Welding leaves the walls of a crawler's side beam between 0.5 and 1.5 mm clear of each roller end, and this part fills that gap after the roller's bolt has been started. Measured from the bolt's axis, the roller end is a flat 70 mm disc held by an M16 bolt at 91 kN, or on the upper rollers a 25 mm sleeve of 20 mm bore with an M12 bolt at 49 kN; on the side away from the fitter a fixed arch of 35 mm radius lies in the same plane, and on his side the wall ends at 28 mm, where it has narrowed to less than 56 mm, though at the rearmost rollers it runs on to one side. It stays in mud and water for years but must come out again, and 3,600 are needed a year.

With the bolt already in place, a closed washer can't go on, so this is a fork. Its slot is 17 mm wide and ends in a half round about the bolt. The prongs lie within a 25 mm radius, so they slide in under the arch with 10 mm to spare.

The back is 70 mm wide and reaches 27 mm from the bolt. It stays within the wall's end, but at least one corner sticks out beside the narrower wall, where pliers can grip it to push the shim in or pull it out.

About 2,000 mm² lies between roller and wall, so the M16 bolt presses it with some 46 MPa. Stainless 304 bears that easily and won't rust fast. The upper rollers are harder on it: their sleeve's ring, less the slot, leaves only about 126 mm², which the M12 bolt presses with some 390 MPa. Annealed 304 yields at about 210 MPa, so it would be dented there and the bolt would slacken; the stock must be quarter hard, which yields at 515 MPa. The laser cuts it from 1 mm shim stock of that temper; the same outline in 0.5 and 1.5 mm covers the rest of the gap's range. Tumbling takes off burrs, which would falsify the thickness.

The model, in build123d:

```python
"""Roller shim. A fork that opens toward +y; pliers grip the corners of its back"""

from collections import namedtuple
from build123d import *

COLLAR_BACK = 4
SEAL_HALF = 12
SEAL_PLANE = COLLAR_BACK + SEAL_HALF
SEAL_FLOOR = SEAL_PLANE + SEAL_HALF
Hub = namedtuple("Hub", "journal collar_bore bush flange seal_bore seal_seat collar depth chamfer")
ROLLER_HUB = Hub(journal=30, collar_bore=28, bush=36, flange=41, seal_bore=43, seal_seat=60, collar=70, depth=SEAL_FLOOR, chamfer=0.5)
SHIM, SHIM_GRIP = (17, 50, 1), 27

with BuildPart() as shim:
    with BuildSketch():
        Circle(SHIM[1] / 2)
        with Locations((0, -SHIM_GRIP)):
            RectangleRounded(ROLLER_HUB.collar, SHIM_GRIP, 3, align=(Align.CENTER, Align.MIN))
        SlotCenterPoint((0, SHIM[1] / 2), (0, 0), SHIM[0], mode=Mode.SUBTRACT)
    extrude(amount=SHIM[2])

result = shim.part
```
